A small servo motor needs its pinion. The shaft is 0.8 mm, knurled, and ends 2.2 mm above the motor's front face; the motor's nose takes up the first 0.6 mm.

The pinion drives a 41-tooth steel wheel of 0.2 module, 20° pressure angle and −0.4 profile shift, at 5.0 mm centres. The wheel's face runs from 0.95 to 1.45 mm above the motor's face. The ratio must be 4.56:1. Another wheel passes overhead at 2.9 mm.

Motor torque is 2.55 mN·m at stall, in both directions, and speed reaches 14,300 rpm. The mesh is greased. Quantity: 30,000 a year.

41 / 4.56 gives nine teeth. At a 0.9 mm pitch radius the tooth force is 2.55 / 0.9 = 2.8 N, so brass is strong enough. A plain toothed bar also suits the job: C360 pinion wire is drawn with the teeth on it, then drilled, reamed and sawn to length.

Nine teeth are few, so the profile is shifted by +0.4, matching the wheel's −0.4 and keeping the centres at 5.0 mm. This thickens the tooth at its root and puts the root circle at 0.70 mm radius. About 0.3 mm of metal remains round the bore. The wheel's tips, at 4.22 mm radius, clear the root by 0.08 mm.

The bore is 0.79 mm, a 0.01 mm press on the shaft. The pinion is 1.4 mm long: it starts 0.2 mm above the nose, ends flush with the shaft and covers the wheel's face with room at both ends.

The part in build123d (millimetres):

```python
"""Motor pinion. Its lower end is z = 0, which stands 0.8 mm above the motor's front face."""

from math import acos, cos, pi, radians, sin, tan
from build123d import *

STAGES = [(0.2, 9, 41, 0.4), (0.2, 13, 47, 0.5), (0.25, 12, 36, 0.5), (0.3, 10, 30, 0.35)]
PRESSURE_ANGLE, PINION_ADDENDUM, DEDENDUM = 20, 0.9, 1.25  # the pinions' tips are shortened to keep a land of 0.4 module
PINION_DEDENDUM = 1.4  # the pinions' round roots lie deeper, clear of the wheels' tips
PINION_PRESS = 0.01
MOTOR_PINION_H = 1.4
MOTOR_SHAFT = 0.8


def polar(radius, angle):
    return radius * cos(angle), radius * sin(angle)


def teeth(module, count, shift=0.0, pressure=PRESSURE_ANGLE, thinner=0.0, addendum=1.0, dedendum=DEDENDUM, round_root=True):
    """The outline of an involute gear with a tooth on +x. Its roots are one full round."""
    pitch_r, angle, step = module * count / 2, radians(pressure), 2 * pi / count
    base_r = pitch_r * cos(angle)
    tip_r, root_r = pitch_r + module * (addendum + shift), pitch_r - module * (dedendum - shift)
    at_base = (module * (pi / 2 + 2 * shift * tan(angle)) - thinner) / (2 * pitch_r) + tan(angle) - angle
    foot_r = root_r * tan(pi / 4 + (step / 2 - at_base) / 2) if round_root else root_r
    low = max(base_r, foot_r)
    flank = [(r, at_base - tan(acos(base_r / r)) + acos(base_r / r)) for r in (low, (low + tip_r) / 2, tip_r)]
    foot, crest = flank[0][1], flank[-1][1]
    with BuildSketch() as outline:
        with BuildLine():
            for middle in [k * step for k in range(count)]:
                for side in (-1, 1):
                    ThreePointArc(*[polar(r, middle + side * half) for r, half in flank])
                ThreePointArc(*[polar(tip_r, middle + a) for a in (-crest, 0, crest)])
                ThreePointArc(polar(low, middle + foot), polar(root_r, middle + step / 2), polar(low, middle + step - foot))
        make_face()
    return outline.sketch


def pinion_outline(stage):
    module, count, _, shift = STAGES[stage]
    return teeth(module, count, shift, addendum=PINION_ADDENDUM, dedendum=PINION_DEDENDUM)


with BuildPart() as pinion:
    with BuildSketch():
        add(pinion_outline(0))
        Circle((MOTOR_SHAFT - PINION_PRESS) / 2, mode=Mode.SUBTRACT)
    extrude(amount=MOTOR_PINION_H)

result = pinion.part
```
